Four infrared lamps and one receiver on a toy drone's roof detect walls by their echo. Design the upper half of their housing. Origin: centre of the head, on the plate below it; y points aft.

- Lower half: ends at height 5.5, 21.6 x 31.2 mm, bulging to x ±13.9 at the side lamps.
- Lamps: 5 mm across, axes at height 5.5; two point sideways at y 2, one forward, one aft, all along the centre lines. Each is 8.6 mm long with a 5.8 mm flange at its rear end, and its legs turn down to the board 1.5 mm behind that. The tips reach x ±14.5, y -15.5 and y 16.9.
- Receiver: upright at (0, 2), 5 mm across with a 5.8 mm flange, domed top at 12.4. It must hear level echoes from all sides, but not the lamps beside it.
- Circuit board: top at 1.9, to be held down.
- Two 1.4 mm tapping screws come from below at (7.2, -10.7) and (-7.2, 8.2), and stand 3 mm above the board.
- It is the first thing to touch the ground if the drone tips over.
- 200,000 a year.

The receiver decides the height. To hear level echoes its dome has to stand free, so the roof stops at 10.0, with a low ring to 10.4 round a 5.1 mm hole. The dome rises 2 mm above the ring.

With the ring alone, the dome would meet the ground before the cap does when the drone tips over, and the receiver's legs would take the blow. So four upright ribs stand on the roof, up to height 12.9, 0.5 mm above the dome: each 1.2 mm thick and 4 mm long, pointing at the receiver, with its middle 8 mm from the receiver's axis on the diagonals between the lamps' directions. To a level echo a rib hides at most 40 % of what shows of the dome above the ring; at 2 mm thick it would hide up to 57 %.

Inside, stray light from the lamps would reach the receiver. A tube of 6 mm bore hangs from the roof round it and ends 0.1 mm above the board. It clears the 5.8 mm flange. Black ABS helps to keep the light out.

The cap is parted through the lamps' axes, with half-round seats of 5.1 mm. Over the side lamps the housing swells into 7 mm brows, and aft into one of 6.2 mm, so that material remains round the seats.

Two bosses, 3.2 mm across, come down onto the board. The screws pull them against it, and so one pair of screws clamps the cap, board and lower half together.

The outer walls are 1.1 mm and the tube's about 0.9; the brows leave 0.95 mm round the side lamps' seats and 0.55 mm round the aft one. The roof has ribbed fields 0.45 mm deep, and its inner face lies lower by as much, to keep the full wall under them.

The model, in build123d:

```python
"""Head cap, drawn where it sits on the drone: the brief's origin lies at (0, -14.8, 45.2)."""

import math
from build123d import *

WALL, CASE_WALL = 0.9, 1.1  # of the airframe, and of the small housings
DRAFT = 1.0
RIB_DRAFT = 0.6
SMALL_PILOT = 1.15
SMALL_BOSS = 3.2
PCB_T = 0.8
HEAD_Y = -14.8
SEAT_TOP = 45.2
HEAD_W = 21.6
HEAD_L = 31.2
HEAD_SEAM, HEAD_TOP, BULGE_TOP = 50.7, 55.2, 54.3
EYE_Y, BULGE_X, BULGE_HALF, BULGE_FOOT, BROW_D = -12.8, 13.9, 3.8, 6.8, 7
EMITTER_D = 5
EMITTER_L = 8.6
EMITTERS = [(5.9, EYE_Y, 0), (0, -6.5, 90), (-5.9, EYE_Y, 180), (0, -21.7, 270)]  # flange and heading
REAR_BROW_D, REAR_BROW_L = 6.2, 0.8
DOME_RING, DOME_TOP = 6.8, 57.6
GUARD_IN, GUARD_OUT, GUARD_W, GUARD_TOP = 6, 10, 1.2, DOME_TOP + 0.5  # ribs round the dome: from and to, off its axis; width and top
BAFFLE_BORE = 6  # a tube that keeps the emitters' own light from the receiver
GRILLE_HALF = [(1.1, -1.8), (5.2, -1.8), (8, -10.5), (8, -18.5), (5.3, -27.8), (1.1, -27.8)]
GRILLE_PITCH, GRILLE_RIB, GRILLE_DEEP = 1.4, 0.5, 0.45
SENSOR_BOARD_Z = SEAT_TOP + CASE_WALL
HEAD_SCREWS = [(7.2, -25.5), (-7.2, -6.6)]
ON_BASE = (Align.CENTER, Align.CENTER, Align.MIN)


def tan(angle):
    return math.tan(math.radians(angle))


def polar(r, angle, about=(0, 0)):
    return about[0] + r * math.cos(math.radians(angle)), about[1] + r * math.sin(math.radians(angle))


def both_sides(half):
    """A whole plan from its right half."""
    return half + [(-c[0], *c[1:]) for c in reversed(half) if c[0]]


def oblong(x0, x1, y0, y1, r=0):
    return [(x0, y0, r), (x1, y0, r), (x1, y1, r), (x0, y1, r)]


def centred(w, l, r=0, x=0, y=0):
    return oblong(x - w / 2, x + w / 2, y - l / 2, y + l / 2, r)


def outline(corners, inset=0.0, z=0.0):
    """The face inside corners (x, y, radius), drawn in by inset."""
    points = [Vector(c[0], c[1], z) for c in corners]
    turn = math.copysign(1, sum(a.cross(b).Z for a, b in zip(points, points[1:] + points[:1])))
    bends = []
    for k, p in enumerate(points):
        a, b = (p - points[k - 1]).normalized(), (points[(k + 1) % len(points)] - p).normalized()
        p += Vector(-a.Y - b.Y, a.X + b.X) * (turn * inset / (1 + a.dot(b)))
        r = corners[k][2] if len(corners[k]) > 2 else 0
        r = r and max(r - inset * math.copysign(1, a.cross(b).Z * turn), 0.2)
        half = math.acos(max(min(a.dot(b), 1), -1)) / 2
        bends.append((p - a * r * math.tan(half), r and p + (b - a).normalized() * r * (1 / math.cos(half) - 1), p + b * r * math.tan(half)))
    edges = []
    for (start, middle, end), following in zip(bends, bends[1:] + bends[:1]):
        if middle:
            edges.append(Edge.make_three_point_arc(start, middle, end))
        if (following[0] - end).length > 1e-5:
            edges.append(Edge.make_line(end, following[0]))
    return Face(Wire(edges))


def prism(corners, z0, z1, draft=0.0, inset=0.0, mode=Mode.ADD):
    """Extrudes a plan from z0 to z1; it narrows on the way by draft, or widens if that is negative."""
    if not draft:
        return extrude(outline(corners, inset, z0), amount=z1 - z0, dir=(0, 0, 1), mode=mode)
    return loft([outline(corners, inset, z0), outline(corners, inset + abs(z1 - z0) * tan(draft), z1)], ruled=True, mode=mode)


def posts(places, d, z0, z1, draft=0.0, mode=Mode.ADD):
    """Round posts or holes, d across at z0."""
    far = d - 2 * abs(z1 - z0) * tan(draft)
    low, high = (d, far) if z1 > z0 else (far, d)
    with Locations(*[(p[0], p[1], min(z0, z1)) for p in places]):
        if draft:
            return Cone(low / 2, high / 2, abs(z1 - z0), align=ON_BASE, mode=mode)
        return Cylinder(d / 2, abs(z1 - z0), align=ON_BASE, mode=mode)


def rod(start, end, d, mode=Mode.ADD):
    """A round bar or bore between two points."""
    way = Vector(end) - Vector(start)
    with Locations(Plane(start, z_dir=way)):
        return Cylinder(d / 2, way.length, align=ON_BASE, mode=mode)


BULGE_HALF_PLAN = [(HEAD_W / 2, EYE_Y - BULGE_FOOT), (BULGE_X, EYE_Y - BULGE_HALF), (BULGE_X, EYE_Y + BULGE_HALF), (HEAD_W / 2, EYE_Y + BULGE_FOOT)]


def emitter_seats(mode=Mode.SUBTRACT):
    for x, y, heading in EMITTERS:
        rod((*polar(2, heading, (x, y)), HEAD_SEAM), (*polar(EMITTER_L + 2, heading, (x, y)), HEAD_SEAM), EMITTER_D + 0.1, mode)


ceiling = HEAD_TOP - CASE_WALL - GRILLE_DEEP
with BuildPart() as cap:
    prism(centred(HEAD_W, HEAD_L, 0.4, y=HEAD_Y), HEAD_SEAM, HEAD_TOP, DRAFT)
    chamfer(cap.edges().group_by(Axis.Z)[-1], 0.3)
    prism(both_sides([(HEAD_W / 2 - 1, EYE_Y - BULGE_FOOT - 1), *BULGE_HALF_PLAN[1:3], (HEAD_W / 2 - 1, EYE_Y + BULGE_FOOT + 1)]), HEAD_SEAM, BULGE_TOP, DRAFT)
    rod((-BULGE_X - 0.4, EYE_Y, HEAD_SEAM), (BULGE_X + 0.4, EYE_Y, HEAD_SEAM), BROW_D)
    rod((0, HEAD_Y, HEAD_SEAM), (0, HEAD_Y + HEAD_L / 2 + REAR_BROW_L, HEAD_SEAM), REAR_BROW_D)
    split(bisect_by=Plane.XY.offset(HEAD_SEAM))
    prism(centred(HEAD_W, HEAD_L, y=HEAD_Y), HEAD_SEAM, ceiling, DRAFT, CASE_WALL, Mode.SUBTRACT)
    prism(both_sides([(HEAD_W / 2 - 2, EYE_Y - BULGE_FOOT - 2), *BULGE_HALF_PLAN[1:3], (HEAD_W / 2 - 2, EYE_Y + BULGE_FOOT + 2)]), HEAD_SEAM, BULGE_TOP - CASE_WALL, DRAFT, CASE_WALL, Mode.SUBTRACT)
    emitter_seats()
    posts(HEAD_SCREWS, SMALL_BOSS, SENSOR_BOARD_Z + PCB_T, ceiling, -RIB_DRAFT)
    posts(HEAD_SCREWS, SMALL_PILOT, SENSOR_BOARD_Z + PCB_T, ceiling, RIB_DRAFT, Mode.SUBTRACT)
    posts([(0, EYE_Y)], BAFFLE_BORE + 2 * WALL, SENSOR_BOARD_Z + PCB_T + 0.1, ceiling, -RIB_DRAFT)
    posts([(0, EYE_Y)], BAFFLE_BORE + 0.05, SENSOR_BOARD_Z + PCB_T + 0.1, ceiling, RIB_DRAFT, Mode.SUBTRACT)
    # Two ribbed fields, and the ring round the receiver's dome
    with BuildSketch(Plane.XY.offset(HEAD_TOP)):
        add(outline(GRILLE_HALF))
        with Locations(*[(GRILLE_HALF[0][0] + k * GRILLE_PITCH - GRILLE_RIB / 2, HEAD_Y) for k in range(1, 5)]):
            Rectangle(GRILLE_RIB, HEAD_L, mode=Mode.SUBTRACT)
        mirror(about=Plane.YZ)
    extrude(amount=-GRILLE_DEEP, mode=Mode.SUBTRACT)
    posts([(0, EYE_Y)], DOME_RING + 0.4, HEAD_TOP - GRILLE_DEEP, HEAD_TOP + 0.4, 20)
    posts([(0, EYE_Y)], EMITTER_D + 0.1, ceiling, DOME_TOP, mode=Mode.SUBTRACT)
    # Four ribs that meet the ground before the dome does, between the emitters' directions
    for heading in (45, 135, 225, 315):
        guard = [polar(GUARD_W / 2, heading + turn, polar(r, heading, (0, EYE_Y))) for r, turn in ((GUARD_IN, 90), (GUARD_IN, -90), (GUARD_OUT, -90), (GUARD_OUT, 90))]
        prism(guard, HEAD_TOP - GRILLE_DEEP, GUARD_TOP, RIB_DRAFT)

result = cap.part
```
